Background: a robotic mower of 11.8 kg drives and steers with two rear wheels. This part is the running surface of one wheel. Positions are from the wheel's mid-plane.

Requirements:
- It goes on a polypropylene rim, 191 mm in diameter at the mid-plane and 190.4 mm at the ends. The rim runs from 25 mm inboard to 22 mm outboard, where its bare end face shows, 2.9 mm wide. A closed web at the mid-plane joins the rim to the hub.
- A flat cover, 179 mm in diameter, closes the wheel on the outboard side and must stay removable.
- Running diameter 220 mm, since the axle stands 110 mm above the ground. Width at most 52 mm.
- Load about 39 N; drive torque 3 N m, peak 6 N m, both ways.
- It must grip wet grass on a 15° slope, shed soil, and run without thumping on paving.
- Sun, rain and 5 to 40 °C.
- 40,000 a year.

Grip and a lasting hold on the rim decide this part. I mould it in TPE straight over the polypropylene wheel. Peak torque is only 63 N at the rim, spread over the whole band, so the bond is hardly loaded.

The band is 5 mm thick and 50 mm wide. On the outboard side a 3 mm lip turns inward over the rim's end face and ends on it, at a bore of 187 mm. The web leaves the mould's core no way out but through the lip. A lip that ran on toward the cover, to a bore of 180 mm, would reach 2.3 mm past the rim's inner edge, and the core would strain its fresh bond on the way out. Here the core shuts off on the 1.2 mm of end face that stay bare, and the bore widens outward to let it go. I ask the cover's designer for a diameter of 183.5 mm: that leaves a gap of 0.5 mm to the rim, where 179 mm would leave 2.8 mm, and the cover still comes off.

Lugs rise 9.5 mm from the band to the 220 mm running diameter. They taper from about 7 mm at the band to 3 mm at the crest, and some 19 mm of open band between neighbours lets soil fall out.

Each half of the width has 24 lugs, and the halves are offset by half a pitch. A lug therefore lands every 14 mm instead of every 29 mm, which smooths the run on paving. The mould parts at the mid-plane, between the two rows.

The part in CadQuery (millimetres):

```python
"""Tread."""

import math
import cadquery as cq

WHEEL_R = 110  # over the lugs; also the height of the axle
HALF_WIDTH = 197
WHEEL_W = 52
WHEEL_X = HALF_WIDTH - WHEEL_W / 2
WALL = 3  # structural mouldings
GEAR_FACE = 132
SHAFT_L = 37
RIM_R, TREAD_R = 95.5, 100.5
LUGS, LUG_PHASE = 24, -5
WEB_Z = GEAR_FACE + SHAFT_L + 0.5 - WHEEL_X
LIP_R = 93.5  # the lip ends here on the rim's end face; the mould's core shuts off inside it


def lean(height, draft):
    return abs(height) * math.tan(math.radians(draft))


def lug_section(inset=0):
    """A lug's outline with every side moved inward by inset."""
    root, tip = TREAD_R - 2, WHEEL_R
    slope = (4 - 1.5) / (tip - root)

    def half_width(x):
        return 4 - (x - root) * slope - inset * math.hypot(1, slope)

    x0, x1 = root + inset, tip - inset
    y0, y1 = half_width(x0), half_width(x1)
    return (
        cq.Sketch()
        .polygon([(x0, -y0), (x1, -y1), (x1, y1), (x0, y0), (x0, -y0)])
        .vertices(">X")
        .fillet(0.8 - inset)
        .reset()
    )


def lugs(z0, z1, start):
    """A ring of lugs from z0 to z1, narrowing on the way by the draft."""
    lug = (
        cq.Workplane("XY", origin=(0, 0, z0))
        .placeSketch(
            lug_section(),
            lug_section(lean(z1 - z0, 0.5)).moved(cq.Location(cq.Vector(0, 0, z1 - z0))),
        )
        .loft(ruled=True)
        .val()
    )
    return (
        cq.Workplane("XY")
        .polarArray(0, start, 360, LUGS)
        .eachpoint(lambda loc: lug.moved(loc))
    )


half, parting = WHEEL_W / 2, WEB_Z + 1.5
inside = [
    (LIP_R + 0.1, half - 1),
    (LIP_R, half - 1 - WALL),
    (RIM_R - 0.3, half - 1 - WALL),
    (RIM_R, parting),
    (RIM_R - 0.3, 1 - half),
]
tread = (
    cq.Workplane("XZ")
    .polyline([*inside, (TREAD_R - 0.5, 1 - half), (TREAD_R, parting), (TREAD_R - 0.5, half - 1)])
    .close()
    .revolve(360, (0, 0, 0), (0, 1, 0))
    .union(lugs(parting, half - 1, LUG_PHASE))
    .union(lugs(parting, 1 - half, LUG_PHASE + 180 / LUGS))
)

result = tread
```
